- Body of an IV cannula, taped to skin for 96 hours. Datum: port axis meets main axis; x rearward, z up.
- Catheter on steel bushing: stem tip x = -11.8; tube outside 1.29 to 1.37 over 2 mm. Bushing rim 2.8, ending x = -6.8. Hold 5 N pull.
- Silicone valve sleeve, 3.9 x 0.5 wall: x = -4.1 to 2.9, covering the port's hole.
- Safety clip: leaves spring out to 3.83 across at x = 8.75; hold 1 N, then release rearward.
- Rear face x = 17.1: female Luer lock, ISO 80369-7. The needle hub bears here; its ribs grip the barrel at 6.35 across, from x = 8.7 rearward.
- Upright port: female Luer slip, clear of a lock collar's 7.0 crest.
- Port cap: ring bore 7.0, z = 3.35 to 4.5, kept for good; lid bead 6.65 across at z = 5.7, releasable.
- Catheter slopes 5 to 10° into the skin.
- 3 bar; 20 million a year.

Everything meets in this piece, so it is one moulding in medical polypropylene, which folds and stretches without cracking.

Behind the nose hole the bore widens toward the rear, so one long core forms it. Three beads snap behind the bushing, the sleeve and the clip's leaves. Each is steep in front, ramped behind, and stands 5% into the bore, which the warm plastic can stretch to release.

The catheter's seat grows to 1.31 behind a 1.16 hole, so a pull wedges the tube. The sleeve's seat is 3.6 at the front and squeezes it all round.

On the port, two square hooks 7.66 across keep the cap's ring. Ramped teeth above them hold the lid, and at 6.96 they stay narrower than a lock collar's opening.

The wings are 0.9 thick, sloped 8.5°, with fold lines thinned to 0.35. A pocket from below keeps the saddle's walls near 1 mm under the port. In front of it, from x = -7.8 to -3.3, a solid saddle would be up to 2.8 thick under the bore, twice the barrel's wall, so it could sink and pull the seats of bushing and sleeve out of round. A second pocket, 3.4 wide from x = -6.8 to -4.3, therefore cores it too, up to the barrel's underside, and leaves walls of 1.0 to 1.2.

The model, in build123d:

```python
"""Catheter hub."""

from math import hypot, radians, tan
from build123d import *

TAPER = 0.06
MOUTH = 4.3
LUER_L = 7.6
LUG_ACROSS, LUG_T, LUG_W, LUG_FLANK = 7.78, 1.1, 3.0, 25
AXIS = 6.02  # above the floor
NOSE_X, STEP_X, BARREL_X, HUB_END = -15.2, -9.8, -3.6, 17.1
NOSE_D, STEP_D, BARREL_D = (3.8, 4.2), (4.9, 5.8), (6.5, 6.6, 6.3)
BEAD_X, STRIP = 9.0, 1.05  # the bead that holds the clip; how far any bead stretches to leave its core
SEAT_D, PORT_HOLE = 3.6, 2.0  # under the port
PORT_TOP, PORT_D, POST_W, HOOK, TOOTH_Z, RAMP = 11.0, (6.4, 5.8), 2.0, 0.33, 6.2, 0.5
POCKET = (6.6, 4.6)  # cores the saddle from below
FRONT_POCKET_X, FRONT_POCKET = -5.55, (2.5, 3.4)  # cores it in front of the port, where it would sink
WING_T, WING_TILT, WING_Z = 0.9, 8.5, -4.9  # the underside, below the port
WING_R, WING_PARTING = 0.2, 0.28  # the edge on the skin is round, and the mould parts above it
WING_ROOT, WING_ENDS, WING_SPAN, WING_NECK = (-7.8, 4.4), (-9.9, 7.7), (15.7, 13.0), 4.3
FOLD_Y, FOLD_W, FOLD_T = 8.0, 1.4, 0.35
HOLE_X, HOLE_Y, HOLE_PITCH, HOLE_D, HOLE_MOUTH = -3.8, 11.5, 3.6, 0.8, 2.1
CATHETER_D = 1.1
CATHETER_BORE = 0.85
FLARE_L, FLARE_GRIP, PINCH = 0.3, 0.01, 0.03  # the catheter's bell mouth; bushing and hub squeeze its wall so much
BUSH_X, BUSH_L, BUSH_STEM, BUSH_CONE = -11.8, 5.0, 2.0, 1.4
BUSH_D = (1.1, 1.2)
BUSH_RIM = 2.8
BUSH_PRESS = 0.06
SLEEVE_X, SLEEVE_D, SLEEVE_T, SLEEVE_L = -4.1, 3.9, 0.5, 7.0  # it opens at its nearer, rear end, and so is pushed onto its shoulder
CAP_RIM = 5.3
CAP_BORE = 7.0
RING_TOP = 4.5
RING_D = 9.8
WING_PLANE = Plane.XY.offset(WING_Z).rotated((0, WING_TILT, 0))


def socket(depth):
    """Radius of a female Luer at this depth."""
    return (MOUTH - TAPER * depth) / 2


def corners(sketch, *points):
    """The corners of a sketch that lie nearest to these points."""
    return [sketch.vertices().sort_by_distance(point)[0] for point in points]


def funnel(grow, length):
    """The bushing's outside as (along, radius), from the tip of its tapered stem to length up the funnel, grown by grow."""
    tip, root = (d / 2 + grow for d in BUSH_D)
    return [(0, tip), (BUSH_STEM, root), (BUSH_STEM + length, root + (BUSH_RIM - BUSH_D[1]) / 2 * length / BUSH_CONE)]


def flare(x):
    """The catheter's inside and outside on a bushing at x; stretched, its wall keeps its area."""
    inner = [(x + along, r) for along, r in funnel(-FLARE_GRIP, FLARE_L)]
    return inner, [(along, hypot(r, (CATHETER_D**2 - CATHETER_BORE**2) ** 0.5 / 2)) for along, r in inner]


def cap_bore(z):
    """Radius inside the port cap at this height; it has draft all the way up."""
    return CAP_BORE / 2 - 0.01 * (z - CAP_RIM)


def saddle_side():
    """The saddle between barrel and wings as (x, z); its ends have draft."""
    (front, low), (rear, lower) = ((x, WING_Z + WING_PARTING - x * tan(radians(WING_TILT))) for x in WING_ROOT)
    return [(front - 0.3, 0), (front, low), (rear, lower), (rear + 0.4, 0)]


def bead(x, r):
    """A ring in a bore of radius r, steep toward the front and ramped behind."""
    return [(x, r), (x + 0.1, r / STRIP), (x + 0.22, r / STRIP), (x + 0.5, r + 0.005)]


def hub_bore():
    """The catheter hub's bore as (x, radius), from the nose back."""
    rim = (BUSH_RIM - BUSH_PRESS) / 2
    return [(NOSE_X, CATHETER_D / 2 + 0.06), (BUSH_X - 0.5, CATHETER_D / 2 + 0.03),
            *[(x, r - PINCH) for x, r in flare(BUSH_X)[1]],  # pinches the catheter on the bushing
            (BUSH_X + BUSH_STEM + BUSH_CONE - 0.15, rim),  # grips the bushing
            *bead(BUSH_X + BUSH_L, rim),  # snaps behind it
            (SLEEVE_X, SLEEVE_D / 2 - SLEEVE_T), (SLEEVE_X, SEAT_D / 2), *bead(SLEEVE_X + SLEEVE_L, SEAT_D / 2 + 0.065),  # stop the sleeve both ways
            *bead(BEAD_X, socket(LUER_L) - 0.005), (HUB_END, socket(0))]  # holds the clip; female Luer


def make_wings():
    """Both wings as one plate, sloping so that the catheter points into the skin."""
    (front, rear), (lead, trail) = WING_ROOT, WING_ENDS
    top = WING_PLANE.offset(WING_T)
    with BuildPart() as wings:
        with BuildSketch():
            with BuildLine():
                FilletPolyline((front, 0), (front, WING_NECK), (lead, WING_NECK + 1.7), (lead, WING_SPAN[0]), (trail, WING_SPAN[1]),
                               (trail, WING_NECK + 1.2), (rear, WING_NECK), (rear, 0), radius=[0.4, 2.5, 4.2, 3.2, 2.5, 0.4])
                mirror(about=Plane.XZ)
            make_face()
        extrude(amount=-2 * AXIS)
        split(bisect_by=WING_PLANE)
        split(bisect_by=top, keep=Keep.BOTTOM)
        for side, radius in ((-1, 0.3), (0, WING_R)):
            fillet(wings.faces().filter_by(top).sort_by(Axis.Z)[side].edges(), radius)
        # Fold lines
        with BuildSketch(Plane(top.origin, x_dir=(0, 1, 0), z_dir=top.x_dir)):
            with GridLocations(2 * FOLD_Y, 0, 2, 1):
                Trapezoid(2 * FOLD_W - 0.8, 2 * (WING_T - FOLD_T), 62, rotation=180)
        extrude(amount=WING_SPAN[0], both=True, mode=Mode.SUBTRACT)
        # Three coned holes a side
        with Locations(WING_PLANE * Pos(HOLE_X, 0)), GridLocations(HOLE_PITCH, 2 * HOLE_Y, 3, 2):
            Cone(HOLE_D / 2, HOLE_MOUTH / 2, WING_T, align=(Align.CENTER, Align.CENTER, Align.MIN), mode=Mode.SUBTRACT)
    return wings.part


def make_lugs():
    """Luer lock lugs; the front flank slopes as the thread's does."""
    root, crest = BARREL_D[2] / 2, LUG_ACROSS / 2
    with BuildPart() as lugs:
        with BuildSketch():
            Polygon((HUB_END - LUG_T, 0), (HUB_END, 0), (HUB_END, crest), (HUB_END - LUG_T + (crest - root) * tan(radians(LUG_FLANK)), crest), (HUB_END - LUG_T, root), align=None)
        revolve(axis=Axis.X)
        Box(3 * HUB_END, 2 * LUG_ACROSS, LUG_W, mode=Mode.INTERSECT)
    return lugs.part


def make_posts():
    """Two posts on the port: a square hook keeps the cap's ring for good, and a ramped tooth lets its lid go."""
    r, neck, hook = cap_bore(TOOTH_Z) - 0.01, CAP_BORE / 2 / STRIP - 0.05, RING_TOP + 0.05
    with BuildPart() as posts:
        with BuildSketch(Plane.XZ):
            Polygon((0, 0), (r, 0), (r, hook), (CAP_BORE / 2 + HOOK, hook), (CAP_BORE / 2 + HOOK, hook + 0.15), (neck, CAP_RIM),
                    (neck, TOOTH_Z - RAMP), (r, TOOTH_Z), (r, TOOTH_Z + 0.1), (PORT_D[1] / 2, TOOTH_Z + RAMP), (0, TOOTH_Z + RAMP), align=None)
        revolve(axis=Axis.Z)
        Box(RING_D, POST_W, 2 * PORT_TOP, mode=Mode.INTERSECT)
    return posts.part


outside = [(NOSE_X, NOSE_D[0] / 2), (STEP_X, NOSE_D[1] / 2), (STEP_X, STEP_D[0] / 2), (BARREL_X, STEP_D[1] / 2),
           (BARREL_X, BARREL_D[0] / 2), (0, BARREL_D[1] / 2), (HUB_END, BARREL_D[2] / 2)]
with BuildPart() as hub:
    # The saddle on the wings is as wide as the barrel
    with BuildSketch():
        Polygon(*[(x, -y) for x, y in outside[2:]], *outside[:1:-1], align=None)
    extrude(amount=-AXIS, taper=-0.6)
    with BuildSketch(Plane.XZ):
        Polygon(*saddle_side(), align=None)
    extrude(amount=WING_NECK, both=True, mode=Mode.INTERSECT)
    add(make_wings())
    with BuildSketch(Plane.XY.offset(-AXIS)):
        RectangleRounded(*POCKET, 0.6)
    extrude(amount=AXIS, taper=1, mode=Mode.SUBTRACT)
    # The front pocket, with the same draft
    for up in (0, AXIS):
        with BuildSketch(Plane.XY.offset(up - AXIS)):
            with Locations((FRONT_POCKET_X, 0)):
                RectangleRounded(*[side - 2 * up * tan(radians(1)) for side in FRONT_POCKET], 0.6)
    loft(ruled=True, mode=Mode.SUBTRACT)
    # Stepped nose and barrel
    with BuildSketch() as body:
        Polygon((NOSE_X, 0), (HUB_END, 0), *outside[::-1], align=None)
        fillet(corners(body, outside[0], outside[1]), 0.3)
    revolve(axis=Axis.X)
    add(make_lugs())
    # Port; it tapers, so that the lid's skirt swings clear
    with BuildSketch(Plane.XZ):
        foot, top = (d / 2 for d in PORT_D)
        Polygon((0, 0), (foot, 0), (foot - 0.05, RING_TOP), (top, PORT_TOP - 0.3), (top - 0.2, PORT_TOP), (0, PORT_TOP), align=None)
    revolve(axis=Axis.Z)
    add(make_posts())
    # The port's female Luer, and the hole that the sleeve covers
    with BuildSketch(Plane.XZ):
        floor = PORT_TOP - LUER_L - 0.2
        Polygon((0, 0), (PORT_HOLE / 2, 0), (PORT_HOLE / 2 + 0.05, floor - 0.4), (socket(PORT_TOP - floor), floor), (socket(0), PORT_TOP), (0, PORT_TOP), align=None)
    revolve(axis=Axis.Z, mode=Mode.SUBTRACT)
    with BuildSketch():
        Polygon((NOSE_X, 0), (HUB_END, 0), *hub_bore()[::-1], align=None)
    revolve(axis=Axis.X, mode=Mode.SUBTRACT)

result = hub.part
```
